An electrical cabinet's steel door, 3 mm thick and 4 kg with its fan, hangs on two hinges about 326 mm apart. Design the hinge half that belongs to the door; 600 a year.

From the upright hinge axis: the door's edge is 9 mm to the side, its outer face 5.5 mm behind, and the cabinet's fixed back 12 mm behind. The pin is a shoulder screw, 8 mm across and 10 mm long in the shoulder, screwed into a knuckle on the cabinet. A 1.6 mm washer lies between knuckle and hinge half. The door opens 100 degrees. Someone may lean on its free edge with 300 N, 345 mm from the axis, which puts about 320 N sideways on each hinge. The gasket line behind the door must stay unbroken.

The lug has to bridge from the pin to the door without going through it, so it is welded on the outside. It is a flat S235 profile, laser-cut, with only the pin's hole reamed.

The shoulder is 10 mm long and the washer takes 1.6 mm. A thickness of 8 mm leaves 0.4 mm of end play, so the screw can be tightened without binding the door. The hole is 8.2 mm.

Round the pin the lug has an 8 mm radius, which leaves 3.9 mm of metal and stays 4 mm clear of the cabinet's back. A step fits the door's corner: it rests against the edge and then lies on the outer face from 9 to 40 mm. Those 31 mm give the weld enough length for 320 N, and the step sets the lug's distance from the edge. From the pin the profile tapers to 5.5 mm high at its end.

CAD program (build123d, mm):

```python
"""Door lug."""

from build123d import *

CABINET_T = 2.5
STOP_POST_L = 6
GASKET_GAP = STOP_POST_L - CABINET_T
DOORWAY_W = 300
DOOR_LAP = 18
DOOR_T = 3
DOOR_HINGE_X = 177
DOOR_HINGE_RISE = 12
KNUCKLE_R = 8
DOOR_LUG_T = 8
DOOR_LUG_L = 40
DOOR_PIN_D = 8


def outline(points, plane=Plane.XY):
    """A face from corners (x, y) or (x, y, radius)."""
    if sum(a[0] * b[1] - a[1] * b[0] for a, b in zip(points, [*points[1:], points[0]])) < 0:
        points = points[::-1]
    with BuildSketch(plane) as sketch:
        Polygon(*[point[:2] for point in points], align=None)
        for x, y, *radius in points:
            if radius and radius[0]:
                fillet(sketch.vertices().sort_by_distance((x, y, 0))[0], radius[0])
    return sketch.sketch


r, edge, face = KNUCKLE_R, DOOR_HINGE_X - DOORWAY_W / 2 - DOOR_LAP, GASKET_GAP + DOOR_T - DOOR_HINGE_RISE
with BuildPart() as lug:
    with BuildSketch():
        Circle(r)
        add(outline([(0, -r), (edge, -r), (edge, face), (DOOR_LUG_L, face), (DOOR_LUG_L, 0, 3), (edge, r, 10), (0, r)]))
    extrude(amount=DOOR_LUG_T)
    Hole((DOOR_PIN_D + 0.2) / 2)

result = lug.part
```
